This frame closes the rear of a drone's cargo bay and carries what lies above and below it.

- Datum: x from the centre plane, z up from the ground.
- Shell: about 300 half width at z 511, 242 at z 62. The frame is lowered into its open lower half, the belly, whose edges (the laps) stand at about 293 half width at z 524. A tape, 30 mm wide and 0.5 mm thick, lies inside along the keel.
- Cargo floor rests at z 96, equipment deck at z 368.
- Two beams under the deck: x ±115, z 312 to 368.
- Two wing ribs: x ±240, z 516 to 573. Each pulls up with 125 N at 3 g.
- Two keel beams: x ±171, z 65 to 96, fitted from below.
- All six are 3 mm thick and run lengthwise through the frame.
- A 300 mm wide, 160 mm high case stands on the floor. If its straps slip, it pushes aft with 20 N.
- Above the deck, the middle must stay open for hands and cables.
- 60 a year.

Six crossing beams call for slots, and slots call for a flat plate: 3 mm plywood, laser cut. Every slot is 3.2 mm wide and open at one end, so the beams drop in from above or below and locate the frame before the glue sets.

- **Cross beam:** z 328 to 368, under the deck. Slots of 16 mm lighten it and leave 12 mm above and below.
- **Posts:** two, 14 mm wide at x ±68, keep the case in. At 10 N each in mid-height, 10 x 232 / 4 / 21 mm3 = 28 MPa. Three-ply birch bears about 60 MPa along its face grain but only about 10 across it, so the frame must be cut with that grain upright.
- **Horns:** above the deck only the sides go on, up to z 583, to reach the wing ribs. Each half-lap there has 342 mm2 of glue, so 125 N is 0.4 MPa.
- **Ring:** 16.5 mm wide along the flanks of the bay; its inner edge lies 18 mm under the shell's outside.

The model, in build123d:

```python
"""Aft bay frame, lying flat: its y is the brief's z, and its thickness runs aft from z = 0. In the shell's functions y runs forward and z up."""

from bisect import bisect
from math import hypot, radians, sin, sqrt, tan
from build123d import *

BOND = 0.15
PLY = 3
SLOT = PLY + 0.2
TAIL_Y = -705
NOSE_SEAM_Y = 690
NOSE_Y = 750
ROOF_Z, ROOF_R = 636, 2250  # the roof is flat across, and an arc along the hatch
BELLY_Z, DEADRISE = 62, 3  # bottom
TOP_WALL = 1.4
BELLY_WALL = 1.3
TAPE = (30, 0.5)
SHOULDER_R, BROW_R, BROW_Y = 14, 70, (400, 600)  # the shoulders round out toward the nose
BILGE_R, CHINE_LAP, CHINE_GLUE = 12, 12, 0.7  # the lap's glue line opens toward the chine
BELLY_IN = TOP_WALL + BOND  # the belly's lap lies this far under the top's skin


def roof_arc(y):
    return ROOF_Z - ROOF_R + sqrt(ROOF_R**2 - y**2)


POD_ROWS = [  # y; roof height; half widths at shoulder and chine; chine height; bilge half width and height
    (TAIL_Y, 527, 41, 90, 431, 85, 401),
    (-620, 549, 101, 152, 444, 124, 296),
    (-530, 573, 155, 209, 460, 164, 180),
    (-440, roof_arc(-440), 195, 251, 477, 199, 100),
    (-330, roof_arc(-330), 226, 283, 498, 230, 66),
    (-200, roof_arc(-200), 244, 300, 511, 242, BELLY_Z),
    (0, ROOF_Z, 249, 301, 509, 235, BELLY_Z),
    (200, roof_arc(200), 234, 290, 489, 218, BELLY_Z),
    (400, roof_arc(400), 197, 270, 452, 198, 69),
    (530, 571, 162, 251, 413, 186, 98),
    (620, 539, 132, 231, 376, 178, 139),
    (NOSE_SEAM_Y, 495, 105, 200, 345, 165, 195),
    (730, 443, 84, 155, 329, 137, 252),
    (NOSE_Y, 399, 68, 112, 323, 104, 292),
]
FRAME_YS = {"rear": -500, "heel": -300, "aft bay": -170, "fore bay": 190, "front": 500}
RING, FLOOR_Z, BEAM_Z, DECK_Z, HORN_X, HORN_Z = 18, 96, 328, 368, 222, 583
LONGERON_X = 115
FLOOR_PITCH = 68
POST_WIDTH = 14
KEELSON_X = 171
KEELSON_SPLIT = 80
POD_RIB_X, POD_RIB_Z = 240, (516, 573)
STRUT_INSET = 12
STRUT_WING = 24
HAUNCH_Z = 150
SILL_ZS = {"heel": 112, "front": 122}


def fair(rows):
    """The natural cubic spline through rows, as a function of their first column."""
    at, n = [r[0] for r in rows], len(rows)
    h = [b - a for a, b in zip(at, at[1:])]
    columns = []
    for v in list(zip(*rows))[1:]:
        pivot, load, bend = [1] * n, [0] * n, [0] * n
        for i in range(1, n - 1):
            carry = h[i - 1] / pivot[i - 1] if i > 1 else 0
            pivot[i] = 2 * (h[i - 1] + h[i]) - carry * h[i - 1]
            load[i] = 6 * ((v[i + 1] - v[i]) / h[i] - (v[i] - v[i - 1]) / h[i - 1]) - carry * load[i - 1]
        for i in range(n - 2, 0, -1):
            bend[i] = (load[i] - h[i] * bend[i + 1]) / pivot[i]
        columns.append((v, bend))

    def value(s):
        i = min(max(bisect(at, s) - 1, 0), n - 2)
        a, b = (at[i + 1] - s) / h[i], (s - at[i]) / h[i]
        return [a * v[i] + b * v[i + 1] + ((a**3 - a) * m[i] + (b**3 - b) * m[i + 1]) * h[i] ** 2 / 6 for v, m in columns]

    return value


def flip(p):
    return Vector(-p.X, p.Y, p.Z)


def rounded(points, radii):
    """A face through points, with a radius at the corners that radii numbers."""
    points, arcs, ends, edges = [Vector(p) for p in points], {}, [], []
    for i, p in enumerate(points):
        ends.append((p, p))
        if i in radii:
            back, on = (points[i - 1] - p).normalized(), (points[(i + 1) % len(points)] - p).normalized()
            half = radians(back.get_angle(on)) / 2
            ends[i] = (p + back * radii[i] / tan(half), p + on * radii[i] / tan(half))
            arcs[i] = [Edge.make_three_point_arc(ends[i][0], p + (back + on).normalized() * radii[i] * (1 / sin(half) - 1), ends[i][1])]
    for i in range(len(points)):
        edges += [*arcs.get(i, []), Edge.make_line(ends[i][1], ends[(i + 1) % len(points)][0])]
    return Face(Wire(edges))


def face_up(face):
    return face if face.normal_at().Z > 0 else -face


def symmetric(half, radius):
    """A face whose right half runs through these points, with round corners."""
    points = half + [(-x, y) for x, y in half[::-1]]
    return face_up(rounded(points, dict.fromkeys(range(len(points)), radius)))


pod_row = fair(POD_ROWS)


def pod_corners(y, top=0.0, belly=0.0):
    """Roof middle, shoulder, chine, bilge and keel at y, that far under the skin above and below the chine."""

    def plain(s):
        roof, shoulder, chine, chine_z, bilge, bilge_z = pod_row(s)
        keel = bilge_z - bilge * tan(radians(DEADRISE)) * hypot(1, pod_row(s + 1)[5] - bilge_z)
        return [Vector(x, y, z) for x, z in ((0, roof), (shoulder, roof), (chine, chine_z), (bilge, bilge_z), (0, keel))]

    here, ahead, sides = plain(y), plain(y + 1), []
    for i, depth in enumerate((top, top, belly, belly)):
        inward = Vector(0, 1, 0).cross(here[i + 1] - here[i]).normalized()
        sides.append([here[k] + inward * depth * hypot(1, inward.dot(ahead[k] - here[k])) for k in (i, i + 1)])
    middle = [Vector(0, y, 0), Vector(0, y, 1)]
    return [a + (b - a) * ((c - a).cross(d - c).Y / (b - a).cross(d - c).Y) for (a, b), (c, d) in zip([middle, *sides], [*sides, middle])]


def shoulder_r(y):
    share = min(max((y - BROW_Y[0]) / (BROW_Y[1] - BROW_Y[0]), 0), 1)
    return SHOULDER_R + (BROW_R - SHOULDER_R) * share**2 * (3 - 2 * share)


def pod_section(y, top=0.0, belly=0.0):
    _, shoulder, chine, bilge, keel = pod_corners(y, top, belly)
    upper, lower = shoulder_r(y) - top, BILGE_R - belly
    return rounded([keel, bilge, chine, shoulder, flip(shoulder), flip(chine), flip(bilge)], {1: lower, 3: upper, 4: upper, 6: lower})


def flank_x(y, z, depth=0.0):
    """Half width of the pod at y and z, that far under its skin."""
    _, shoulder, chine, bilge, _ = pod_corners(y, depth, depth)
    far = shoulder if z > chine.Z else bilge
    return chine.X + (far.X - chine.X) * (z - chine.Z) / (far.Z - chine.Z)


def bottom_z(x, y, depth=0.0):
    *_, bilge, keel = pod_corners(y, depth, depth)
    return keel.Z + (bilge.Z - keel.Z) * abs(x) / bilge.X


def belly_line(y, depth, lap=CHINE_LAP):
    """Top of the lap, chine, bilge and keel of the belly, that far under its skin."""
    _, shoulder, chine, bilge, keel = pod_corners(y, BELLY_IN + depth, depth)
    top = chine + (shoulder - chine) * ((pod_row(y)[3] + CHINE_LAP - chine.Z) / (shoulder.Z - chine.Z))
    foot = pod_corners(y, BELLY_IN + CHINE_GLUE + depth, depth)[2]
    return [top + (top - foot) * ((lap - CHINE_LAP) / (top.Z - foot.Z)), foot, bilge, keel]


STRUT_X = KEELSON_X - STRUT_INSET


def frame_window(y, low, high, sill=None):
    """The opening of a frame between two heights, RING under the shell's outside. This frame has no sill."""
    chine = pod_corners(y, RING, RING)[2]
    heights = [low, chine.Z, high] if low + 15 < chine.Z < high - 15 else [low, high]
    haunch = [(STRUT_X - STRUT_WING - 45, sill), (STRUT_X - STRUT_WING - 6, low)] if sill else []
    return symmetric(haunch + [(flank_x(y, z, RING), z) for z in heights], 10)


def frame_blank(y):
    """The outline that fits inside the shells at both faces of a frame. It passes down between the belly's laps, and clears the keel's tape."""
    faces = (y - PLY / 2, y + PLY / 2)
    with BuildSketch(mode=Mode.PRIVATE) as blank:
        for face, mode in zip(faces, (Mode.ADD, Mode.INTERSECT)):
            add(face_up(Plane.XZ.offset(-face).to_local_coords(pod_section(face, BELLY_IN, BELLY_WALL + BOND))), mode=mode)
        Rectangle(2 * min(belly_line(face, BELLY_WALL)[0].X for face in faces) - 2, 2 * ROOF_Z + 20, mode=Mode.INTERSECT)
        with Locations((0, max(bottom_z(TAPE[0] / 2, face, BELLY_WALL + 2 * BOND + TAPE[1]) for face in faces))):
            Rectangle(200, 20, align=(Align.CENTER, Align.MAX), mode=Mode.SUBTRACT)
    return blank.sketch


name = "aft bay"

y, heel = FRAME_YS[name], name == "heel"
with BuildPart() as frame:
    with BuildSketch():
        add(frame_blank(y))
        add(frame_window(y, HAUNCH_Z, BEAM_Z, SILL_ZS[name]) if heel else frame_window(y, FLOOR_Z, BEAM_Z), mode=Mode.SUBTRACT)
        if not heel:
            with Locations((KEELSON_X, KEELSON_SPLIT), (-KEELSON_X, KEELSON_SPLIT)):
                Rectangle(SLOT, 60, align=(Align.CENTER, Align.MAX), mode=Mode.SUBTRACT)
            with Locations((FLOOR_PITCH, FLOOR_Z), (-FLOOR_PITCH, FLOOR_Z)):
                Rectangle(POST_WIDTH, BEAM_Z - FLOOR_Z, align=(Align.CENTER, Align.MIN))
            knee = POD_RIB_Z[0] - 50
            add(symmetric([(flank_x(y, DECK_Z, RING), DECK_Z), (flank_x(y, knee, RING) - 4, knee), (HORN_X, POD_RIB_Z[0]), (HORN_X, 700)], 10), mode=Mode.SUBTRACT)
        with Locations((0, DECK_Z if heel else HORN_Z)):
            Rectangle(700, 300, align=(Align.CENTER, Align.MIN), mode=Mode.SUBTRACT)
        for x, low in ((LONGERON_X, (BEAM_Z + DECK_Z) / 2), (POD_RIB_X, sum(POD_RIB_Z) / 2)):
            with Locations((x, low), (-x, low)):
                Rectangle(SLOT, 60, align=(Align.CENTER, Align.MIN), mode=Mode.SUBTRACT)
        with Locations([(x, (BEAM_Z + DECK_Z) / 2) for x in (-190, -50, 50, 190)] + [(x, FLOOR_Z - 20) for x in (-80, 0, 80)]):
            SlotOverall(68, 16, mode=Mode.SUBTRACT)
    extrude(amount=PLY)

result = frame.part
```
